The front of a wafer prober's ball-shaped shield is a 3 kg cover that swings open about an upright axis at its right. Two of these arms, one high and one low, join it to the hinge pins.

- Cover: 5052 aluminium, 3 mm thick, 532 mm outside diameter. Its centre is 271 mm from the hinge axis, its centre of mass 300 mm.
- Each arm's outer face lies 106 mm above or below the ball's centre. The lower one rests on a 12 mm washer.
- Hinge pin: 5.95 mm.
- The cover must stop after opening 90°, against a fixed 8 mm pin. That pin stands 55 mm from the hinge axis, 108° round from the outward direction in the sense of opening.
- A hand may push the cover against the stop with 25 N at its far rim, 537 mm from the axis.
- One shape for both places; 80 a year.

The danger here is to the cover's thin skin, not to the arm. The cover's weight pulls at each pin with about 3 x 9.81 x 300/206 = 43 N, so the arm follows the ball for 57° and spreads that over some 240 mm of weld. It is broad beside the pin, 17 mm wide halfway and 6 mm at its end.

It is laser-cut from 6 mm 5052-H32, which welds to the cover. The pin has only 0.05 mm of play, finer than a laser holds in such plate, so its hole is cut at 5 mm, then drilled and reamed to 6 mm. The hollow edge has a radius of 246.5 mm, the ball's at 100 mm from centre height. Being cut square, it touches the ball at the inner face and stands 2.5 mm off at the outer one, which leaves a groove for the weld.

A tail 16 mm wide reaches 60 mm from the axis and meets the stop pin at 90°. A 25 N push gives 25 x 537/55 = 244 N there. If one arm takes it all, the tail's root sees 244 x 46/256 = 44 MPa.

CAD program (OpenSCAD, mm):

```openscad
// Cover lug, drawn underside up: the hinge axis is at the origin,
// x points away from the ball, and the cover opens clockwise.

$fn = 360;

BALL_R = 266;
HINGE_X = BALL_R + 5;
LUG_T = 6;
LUG_ARC = 57;
COVER_LUG_Z = 100;
STOP_D = 8;
STOP_R = 55;
STOP_AZ = 108;
PIN_D = 6;
eps = 0.01;

height = COVER_LUG_Z;
r = sqrt(pow(BALL_R, 2) - pow(height, 2));

function polar(r, angle) = r * [cos(angle), sin(angle)];

// Centre of the circle through three points
function arc_centre(p, q, s) =
    let (b = q - p, c = s - p, bb = b * b, cc = c * c)
    p + [c[1] * bb - b[1] * cc, b[0] * cc - c[0] * bb] / (2 * cross(b, c));

// Points of the arc from p through q to s
function three_point_arc(p, q, s, steps = 72) =
    let (
        m = arc_centre(p, q, s),
        a0 = atan2(p[1] - m[1], p[0] - m[0]),
        a1 = atan2(s[1] - m[1], s[0] - m[0])
    )
    [for (i = [0 : steps]) m + polar(norm(p - m), a0 + (a1 - a0) * i / steps)];

module rounded_rectangle(size, radius) {
    translate([radius, radius])
        offset(r = radius)
            square(size - 2 * [radius, radius]);
}

module profile() {
    back = three_point_arc([HINGE_X + 9, 3], polar(r + 17, LUG_ARC / 2), polar(r + 6, LUG_ARC));

    translate([-HINGE_X, 0])
        difference() {
            polygon(concat(back, [[0, 3]]));
            circle(r);
        }
    circle(10);

    // meets the stop pin at a quarter turn
    rotate(90 - STOP_AZ)
        translate([0, STOP_D / 2])
            rounded_rectangle([STOP_R + 5, 16], 3);
}

difference() {
    linear_extrude(LUG_T)
        profile();
    translate([0, 0, -eps])
        cylinder(d = PIN_D, h = LUG_T + 2 * eps);
}
```
